Fingers reaching into a slot in an indoor robot's cover must not touch the drive wheel's tyre, which is 165 mm in diameter and 48 wide with edges rounded to 10, so a hood has to cover it from above down to the axle. Taking the wheel's centre as the datum, the hood stands on the suspension bar, which moves with the wheel: its flat top is 40 mm wide, centred 60 inboard and 26.5 up, with two M4 threads 52 and 68 inboard, and a 17 mm axle runs from bar to wheel. A scanner's beam limits the hood to 90 above the datum, and a screw boss of the side cover, which the hood passes as the wheel drops, to 32 outboard; a hand may lean on it with 50 N, and 300 are needed a year.

Since the bar moves with the wheel, the hood can sit close: 3 mm off the tyre at the crown. With a 2 mm wall its top is 87.5 above the axle, under the beam. It ends 1.5 below the axle.

I mould it in ABS. At 300 a year the tool has to be simple, so it only opens and shuts, along the vertical. The walls have 1.5 degrees of draft, which takes the outside to about 31 from the wheel's middle plane. Under the foot the inner cheek is cut away, 48 wide and widening downward. The axle passes there, and the tool can close under the foot without a slide.

A hand's 50 N acts 40 beyond the bar's edge: 2 N m. The foot, 48 wide and 3 thick, would see 28 MPa by itself, so two gussets 24 high tie it to the cheek. They thin from 1.5 to 1 upward, to release.

CAD program (build123d, mm):

```python
"""Wheel guard. A hood on the suspension bar (the carrier, whose flat top is the saddle), down past the axle: it keeps fingers in the cover's slot off the tyre.

The origin lies on the bar's underside, midway across its width, 60 inboard of the wheel's centre and 0.5 above it; x points outboard and z up.
"""

import math
from build123d import *

def sin(a):
    return math.sin(math.radians(a))


def cos(a):
    return math.cos(math.radians(a))


def tan(a):
    return math.tan(math.radians(a))


def both(points):
    """Each point and its twin on the left."""
    return [(s * p[0], *p[1:]) for s in (1, -1) for p in points]


WHEEL_X = 210
WHEEL_D = 165
WHEEL_W = 48
TYRE_EDGE = 10
AXLE_Z = WHEEL_D / 2
CAP_GAP = 1
GUARD_Z = 81
GUARD_GAP = 3
GUARD_WALL = 2
GUARD_DRAFT = 1.5
GUARD_FOOT = (48, 3)
GUARD_SCREWS = both([(8, 0)])
CARRIER_X = 150
CARRIER_Z = AXLE_Z + CAP_GAP / 2
SADDLE_Z = 26


def slab(x0, x1, y0, y1, z0, z1):
    return Solid.make_box(x1 - x0, y1 - y0, z1 - z0, Plane((x0, y0, z0)))


def prism(plane, points, half):
    with BuildPart() as body:
        with BuildSketch(plane):
            Polygon(*points, align=None)
        extrude(amount=half, both=True)
    return body.part


CLEAR = {3: 3.4, 4: 4.5, 5: 5.5, 6: 6.6, 10: 10.5}  # holes for screws


def circles(*groups):
    """A sketch of holes; each group is a diameter and its places."""
    with BuildSketch() as holes:
        for d, places in groups:
            with Locations(*places):
                Circle(d / 2)
    return holes.sketch


def guard_notch():
    """The room under the guard's foot, which the axle passes."""
    half, low = GUARD_FOOT[0] / 2, GUARD_Z - CARRIER_Z - 1
    side = [(half + (SADDLE_Z - low) * tan(3), low), (half, SADDLE_Z)]
    return prism(Plane.YZ, [*side, *[(-y, z) for y, z in side[::-1]]], WHEEL_X - CARRIER_X - WHEEL_W / 2)


hub, (wide, thick), low = Pos(WHEEL_X - CARRIER_X, 0, AXLE_Z - CARRIER_Z), GUARD_FOOT, -20

def drum(grow):
    r, half = WHEEL_D / 2 + grow, WHEEL_W / 2 + grow
    y, z = r * cos(GUARD_DRAFT), r * sin(GUARD_DRAFT)
    foot, cheek = y + (z - low) * tan(GUARD_DRAFT), half + (WHEEL_D / 2 - low) * tan(GUARD_DRAFT)
    with BuildPart() as body:
        with BuildSketch(Plane.YZ):
            with BuildLine():
                ThreePointArc((y, z), (0, r), (-y, z))
                Polyline((-y, z), (-foot, low), (foot, low), (y, z))
            make_face()
        extrude(amount=WHEEL_W, both=True)
        add(prism(Plane.XZ, [(-cheek, low), (cheek, low), (0, low + cheek / tan(GUARD_DRAFT))], WHEEL_D), mode=Mode.INTERSECT)
        for k, radius in ((-1, TYRE_EDGE + grow), (0, grow)):
            fillet(body.faces().sort_by(Axis.X)[k].edges().sort_by(Axis.Z)[1:], radius)
    return hub * body.part

outside, inside, cheek = drum(GUARD_GAP + GUARD_WALL), drum(GUARD_GAP), WHEEL_X - CARRIER_X - WHEEL_W / 2 - GUARD_GAP
with BuildPart() as guard:
    add(outside)
    add(slab(-15, cheek, -wide / 2, wide / 2, SADDLE_Z, SADDLE_Z + thick))
    for y in (-wide / 2 + 3, wide / 2 - 3):  # gussets
        for up, long, rib in ((0, 42, 1.5), (24, 5, 1)):
            with BuildSketch(Plane.XY.offset(SADDLE_Z + thick + up)):
                with Locations((cheek, y)):
                    Rectangle(long, rib, align=(Align.MAX, Align.CENTER))
        loft(ruled=True)
    add(inside, mode=Mode.SUBTRACT)
    split(bisect_by=Plane.XY.offset(GUARD_Z - CARRIER_Z))
    add(guard_notch(), mode=Mode.SUBTRACT)
    extrude(circles((CLEAR[4], GUARD_SCREWS)), SADDLE_Z + thick, mode=Mode.SUBTRACT)

result = guard.part
```
